Under the wet side of a chromatography module a pan must catch dripping solvent, show a leak to a sensor and drain it. Take the drain's centre on the steel floor as datum, x right, y to the rear. Drips fall as far as x 108 and y 45. The floor has a 7 mm hole at the drain, above a 6 mm socket that runs from 2.2 to 7 mm below the floor's top, and M3 threads at (83, -2) and (83, 20). The second also holds the leak sensor, whose bead lies 7.5 mm to its left and 1.2 mm below its seat. An 8 mm tube from other modules empties over the drain and must not trip the sensor. Hoses up to 4.8 mm thick pass at (-7, -13) and (7, -13). Room is x -10 to 116, y -20 to 48, and 7 mm high. We need 1,500 a year.

Methanol and acetonitrile point to PP, and the shape to a moulding. The pan is 124 × 62 mm and 6 mm high, with a 2 mm floor and 2° of draft; its front left corner is set back 5.5 mm for the hoses. A ring 1 mm high and 9 mm inside stands round the drain. The tube empties inside it and runs straight out, while a leak outside must first spread over the floor. The sensor's pad is 1.5 mm high, which puts the bead 0.3 mm above the floor, so it is wet before the leak crosses the ring. That leaves 0.7 mm over the 80 mm or so between them, so the module must stand level: if it leans more than 0.5° toward the drain, a leak can run out unseen. The same pads keep both screw holes above the ring's top, but only by 0.5 mm over much the same distance: if the module leans more than 0.35° the other way, a leak wets the sensor but can then reach the holes before it drains. The drain spigot tapers from 6.15 to 6.0 mm and presses into the socket, with a bore of 3.6 mm at its top.

The model, in FreeCAD:

```python
"""Drip pan. The drain's centre on the steel floor is at (21, 30, 16)."""

import math
import FreeCAD as App
import Part
from FreeCAD import Vector

INSIDE_R = 0.7
DRAFT = 1
RIB_DRAFT = 0.6
FLOOR = 16
CLEAR_M3 = 3.4
PAN_SCREWS = [(104, 28)]
LEAK_SENSOR = (104, 50)
BULKHEAD = 78
PAN_DRAIN = (21, 30)


def outline(z, *corners):
    """A polygon with square corners; the third number rounds that corner."""
    points = [Vector(x, y, z) for x, y, radius in corners]
    arcs = []
    for i, (x, y, radius) in enumerate(corners):
        corner = points[i]
        back = (points[i - 1] - corner).normalize()
        ahead = (points[(i + 1) % len(points)] - corner).normalize()
        middle = corner + (back + ahead) * (radius * (1 - math.sqrt(0.5)))
        arcs.append((corner + back * radius, middle, corner + ahead * radius))
    edges = []
    for i, arc in enumerate(arcs):
        edges.append(Part.Arc(*arc).toShape())
        edges.append(Part.LineSegment(arc[2], arcs[(i + 1) % len(arcs)][0]).toShape())
    return Part.Wire(edges)


def disc(diameter, point, start, end, draft=0):
    """A round prism along z; with draft it narrows toward its end."""
    height = abs(end - start)
    base = Vector(point[0], point[1], start)
    way = Vector(0, 0, 1 if end > start else -1)
    if draft:
        small = diameter / 2 - height * math.tan(math.radians(draft))
        return Part.makeCone(diameter / 2, small, height, base, way)
    return Part.makeCylinder(diameter / 2, height, base, way)


SPIGOT_D = 6
SPIGOT_FOOT = 9
PAN_NOTCH = (35, 20.5)


def pan_drain():
    return disc(3.6, PAN_DRAIN, FLOOR + 2, SPIGOT_FOOT, DRAFT)


def pan_plan(z, inset=0):
    left, right, front, rear = 12 + inset, 136 - inset, 15 + inset, BULKHEAD - 1 - inset
    x, y = PAN_NOTCH[0] + inset, PAN_NOTCH[1] + inset
    return outline(z, (left, y, 4 - inset), (x, y, 2 + inset), (x, front, 3 - inset), (right, front, 6 - inset), (right, rear, 6 - inset), (left, rear, 6 - inset))


def pan_prism(inset, start, end, draft):
    """The pan's plan along z, narrowing toward its end."""
    narrowing = abs(end - start) * math.tan(math.radians(draft))
    return Part.makeLoft([pan_plan(start, inset), pan_plan(end, inset + narrowing)], True, True)


floor, rim, points = FLOOR + 2, FLOOR + 6, PAN_SCREWS + [LEAK_SENSOR]
pan = pan_prism(0, rim, FLOOR, 2)

# The inside of a moulded shell, its floor blended into its walls.
room = pan_prism(2, rim, floor, 2)
floor_edges = [e for e in room.Edges if abs(e.CenterOfMass.z - floor) < 0.01]
pan = pan.cut(room.makeFillet(INSIDE_R, floor_edges))

pan = pan.multiFuse([disc(7, p, floor, floor + 1.5, 2) for p in points]).removeSplitter()  # the screws stand clear of the wet floor
for p in points:
    pan = pan.cut(disc(CLEAR_M3, p, FLOOR, rim))

weir = disc(12, PAN_DRAIN, floor, floor + 1).cut(disc(9, PAN_DRAIN, floor, floor + 1))
pan = pan.fuse(weir).removeSplitter()  # a weir: the tube from other modules drains inside it, a leak outside first wets the sensor
pan = pan.fuse(disc(SPIGOT_D + 0.15, PAN_DRAIN, FLOOR, SPIGOT_FOOT, RIB_DRAFT)).removeSplitter()  # pressed into the socket under the steel floor
pan = pan.cut(pan_drain())

result = pan.removeSplitter()
Part.show(result)
```
